An airlock's outer door is clamped by two quarter-turn knobs, each of which turns a 4 x 20 mm cross pin behind a ramped keeper; 200 a year. Taking the door's sealing face as datum, a bezel in the door offers a 10 mm bore from 20 to 41 mm on the user's side, while on the frame's side the closed pin's axis lies 6.2 mm away and the keeper's pocket ends 13.5 mm away. The seal pulls with up to 118 N, doing up takes an estimated 0.54 N·m and must stay under 1 N·m, vacuum draws the door 1.5 mm further in, and the knob must stay in the open door and bear wiping with detergent or dilute bleach.

Bare fingers must turn this against a squeezed seal, so I look after grip and friction first. The head is 24 mm across, with a blade 7 mm thick and 12 mm high: fingertips press on its flats about 16 mm apart, so 0.54 N·m is a pair of forces of 540 / 16 = 34 N, which a thumb and finger can give. The blade lies parallel to the cross pin and so shows whether the door is locked.

The head bears on the bezel through a 14 mm collar only. At a friction of 0.2 that costs 0.2 x 118 x 6 = 142 N·mm; the full head would cost 200.

It is turned from 316 stainless steel bar, milled for the blade, reamed for the pin and left bare. Anodised aluminium would be lighter, 23 g against 67, and bears mild detergent but not bleach, which is alkaline, eats the anodic film and then pits the aluminium. Bare 316 bears wiping with both, as long as the bleach is wiped off with water and not left to dry on it. The 9.9 mm spindle runs in the 10 mm bore. Beside the pin hole 38 mm² remain, or 118 / 38 = 3 MPa. The spindle ends 11 mm past the sealing face, which leaves 1 mm to the pocket's floor under vacuum. A groove just behind the bezel takes a retaining clip.

The model, in FreeCAD:

```python
"""Door knob, of bare 316 stainless steel: bleach would pit anodised aluminium."""

import FreeCAD as App
import Part
from FreeCAD import Vector

SEAL_GAP = 1.5
LEAF_T = 15
CLIP_GROOVE = (-LEAF_T - 1.1, -LEAF_T - 0.05)
BEZEL_T = 6
SPINDLE = 10
KNOB_D = 24
KNOB_H = 18
BLADE_W = 7
BLADE_H = 12
KEEPER_T = 3
CROSS_PIN = 4
SPINDLE_END = 9.5
RAMP_TURN = 75
COLLAR_D = 14
COLLAR_H = 0.5
FALL_D, FALL_TURN = 0.7, 35  # past its crest each ramp falls again
DETENT = FALL_D * (90 - RAMP_TURN) / FALL_TURN
DOOR_T = 35
BACK = Vector(0, 1, 0)
SIDES = (-1, 1)


def block(x0, x1, y0, y1, z0, z1):
    corner = Vector(min(x0, x1), min(y0, y1), min(z0, z1))
    return Part.makeBox(abs(x1 - x0), abs(y1 - y0), abs(z1 - z0), corner)


def rod(d, z0, z1):
    return Part.makeCylinder(d / 2, z1 - z0, Vector(0, 0, z0))


through = DOOR_T

seat, top = through + BEZEL_T, through + BEZEL_T + KNOB_H
bottom = -SEAL_GAP - SPINDLE_END
p = rod(SPINDLE - 0.1, bottom, seat)
p = p.multiFuse([
    rod(COLLAR_D, seat, top),  # bears on the bezel close to the axis
    rod(KNOB_D, seat + COLLAR_H, top),
]).removeSplitter()
ends = [e for e in p.Edges
        if min(abs(e.CenterOfMass.z - bottom), abs(e.CenterOfMass.z - top)) < 1e-4]
p = p.makeChamfer(0.8, ends)

z0, z1 = (through + z for z in CLIP_GROOVE)
p = p.cut(rod(SPINDLE, z0, z1).cut(rod(8, z0, z1)))  # groove for a DIN 6799 clip
for s in SIDES:
    p = p.cut(block(s * BLADE_W / 2, s * KNOB_D, -KNOB_D, KNOB_D, top - BLADE_H, top))
pin_z = DETENT - SEAL_GAP - KEEPER_T - CROSS_PIN / 2
p = p.cut(Part.makeCylinder(CROSS_PIN / 2, 2 * SPINDLE, Vector(0, -SPINDLE, pin_z), BACK))

result = p.removeSplitter()
Part.show(result)
```
